Nitrogen enters and leaves a wafer box through four ports in its floor, up to 50 l/min each, and at each one a seal is needed between the box and a flat nozzle 20 mm across that meets it 1 mm above the plane of the load port's pin feet, pressed on by the box's weight. Its socket in the shell is 23.1 mm across, with a flat rim from 24.6 to 27.8 mm across at 6.6 mm up; inside go a valve cage 18 mm across, from 6 to 20.5 mm up, and a filter disc 18 x 1.5 mm that stops against a ring at 22 mm. The whole cartridge is renewed by hand from below, through a 34 mm hole in the base plate, and is washed at 60 °C; 120,000 a year.

One rubber cup does three jobs: it seals on the nozzle, seals in the socket and holds cage and filter. FKM stands the washing and drying, and is pressed in a mould whose parting stays off the sealing faces.

- **Nozzle face:** 20 mm across with a 6 mm hole. At 50 l/min the gas passes at 29 m/s, which costs about 5 mbar.
- **Flange:** 27.6 mm across and 2.6 mm thick, it rests on the socket's rim, so the nozzle's push goes into the shell.
- **Bead:** the body is 22.4 mm across and slides in freely. Only one bead, 23.7 mm across, is squeezed, by 0.3 mm a side. It sits at 14 mm up, where the stiff cage backs the rubber.
- **Bore:** 17.7 mm, so it grips the 18 mm cage and disc.
- **Pull lip:** the nose overhangs a neck by 1.2 mm, which gives a blunt hook a hold from below. The gap between lip and flange is at most 1.8 mm high, too low for a fingertip.

The part in FreeCAD (millimetres):

```python
"""Port grommet."""

import FreeCAD as App
import Part
from FreeCAD import Vector

BASE_Z = 1
BASE_T = 3
SOCKET_D = 23
SOCKET_Z = 6.6
CHAMBER_D = 18
CHAMBER_Z = 6
NOSE_D = 20
CAGE_H = 14.5
CAGE_STEP = 2.5
FILTER_T = 1.5
BEAD_Z = 14
PORT_BEAD = 0.65
FILTER_Z = CHAMBER_Z + CAGE_H


def turned(points):
    """A section (r, z) revolved about Z."""
    corners = [Vector(r, 0, z) for r, z in points]
    section = Part.Face(Part.makePolygon(corners + corners[:1]))
    return section.revolve(Vector(0, 0, 0), Vector(0, 0, 1), 360)


def make_grommet():
    """A cup round the cage and filter. One bead seals and holds it in the socket; it is pulled out by the lip of its nose."""
    r, bore, nose, top = SOCKET_D / 2 - 0.3, CHAMBER_D / 2 - 0.15, NOSE_D / 2, FILTER_Z + FILTER_T
    lip = [(3, BASE_Z), (nose, BASE_Z), (nose, BASE_Z + 1.2), (nose - 1.2, BASE_Z + 1.6), (nose - 1.2, BASE_Z + BASE_T)]
    flange = [(r + 2.6, BASE_Z + BASE_T), (r + 2.6, SOCKET_Z), (r, SOCKET_Z)]
    bead = [(r, BEAD_Z - 1.2), (r + PORT_BEAD, BEAD_Z - 0.3), (r + PORT_BEAD, BEAD_Z + 0.3), (r, BEAD_Z + 1.8)]
    relief = [(bore, CHAMBER_Z + CAGE_STEP + 2), (bore + 1, CHAMBER_Z + CAGE_STEP + 1), (bore + 1, CHAMBER_Z)]  # clears the cage's gate
    return turned([*lip, *flange, *bead, (r, top - 1), (r - 0.6, top), (bore, top), *relief, (3, CHAMBER_Z)])


result = make_grommet()
Part.show(result)
```
